Two ring magnets, each 57.94 mm across, pull a spinning steel disc of 46 × 4 mm up or down, and this part holds them in line with 0.4 mm of air on each side of the disc. With the upper magnet's pole face as datum, four M3 screws on a 52.5 mm circle, the first at 45°, run up from the lower magnet into threads in the upper one and clamp the set together. Wires rise outside it in a 72 mm bore, so it may be at most 66 mm across; the disc can shift 0.12 mm sideways, the space is under vacuum, and 600 are needed a year.

One dimension matters most: the distance between the pole faces, 4 + 2 × 0.4 = 4.8 mm. The ring sets it with two turned faces, so neither gap depends on shims or screw torque.

It must not be magnetic, or it would join the outer poles and let each magnet disturb the other. Austenitic 304 meets that and needs no coating in vacuum.

The middle bore is 47 mm, 0.5 mm clear of the disc's edge and still 0.38 mm when the disc shifts. At each end a lip 1.5 mm high with a 58 mm bore slips over a magnet and centres it within 0.06 mm on diameter. The outside is 61 mm, which gives the lips a 1.5 mm wall and leaves 5.5 mm for the wires. Four 3.4 mm holes pass the screws, with 1 mm of metal between hole and bore.

The part in FreeCAD (millimetres):

```python
"""Gap ring. Its lips centre it on the upper magnet, and the lower magnet on it.
Origin on the axis, level with the lower magnet's pole face; the upper magnet's pole face, the brief's datum, is at Z = 4.8."""

from math import cos, radians, sin

import FreeCAD as App
import Part
from FreeCAD import Vector

CLEAR = {3: 3.4, 4: 4.5, 5: 5.5, 6: 6.6}
AXIAL_HOLES = (52.5, 4, 45)
COLUMN_BORE = 58
AXIAL_GAP = 0.4
DISC_D = 46
DISC_T = 4
YOKE_Z = 26
GAP_RING_D = 61
GAP_RING_LIP = 1.5
DISC_Z = YOKE_Z - AXIAL_GAP - DISC_T
GAP_RING_Z = DISC_Z - AXIAL_GAP


def polar(r, angle, z=0):
    return Vector(r * cos(radians(angle)), r * sin(radians(angle)), z)


def places(circle, z=0):
    d, count, first = circle
    return [polar(d / 2, first + 360 * k / count, z) for k in range(count)]


def boss(d, z0, z1):
    return Part.makeCylinder(d / 2, z1 - z0, Vector(0, 0, z0))


def holes(circle, d, z0, z1):
    return [Part.makeCylinder(d / 2, z1 - z0, p) for p in places(circle, z0)]


gap = YOKE_Z - GAP_RING_Z
part = boss(GAP_RING_D, -GAP_RING_LIP, gap + GAP_RING_LIP)
part = part.cut(boss(COLUMN_BORE, -GAP_RING_LIP, 0))
part = part.cut(boss(COLUMN_BORE, gap, gap + GAP_RING_LIP))
part = part.cut(boss(DISC_D + 1, 0, gap))
for hole in holes(AXIAL_HOLES, CLEAR[3], 0, gap):
    part = part.cut(hole)

result = part.removeSplitter()
Part.show(result)
```
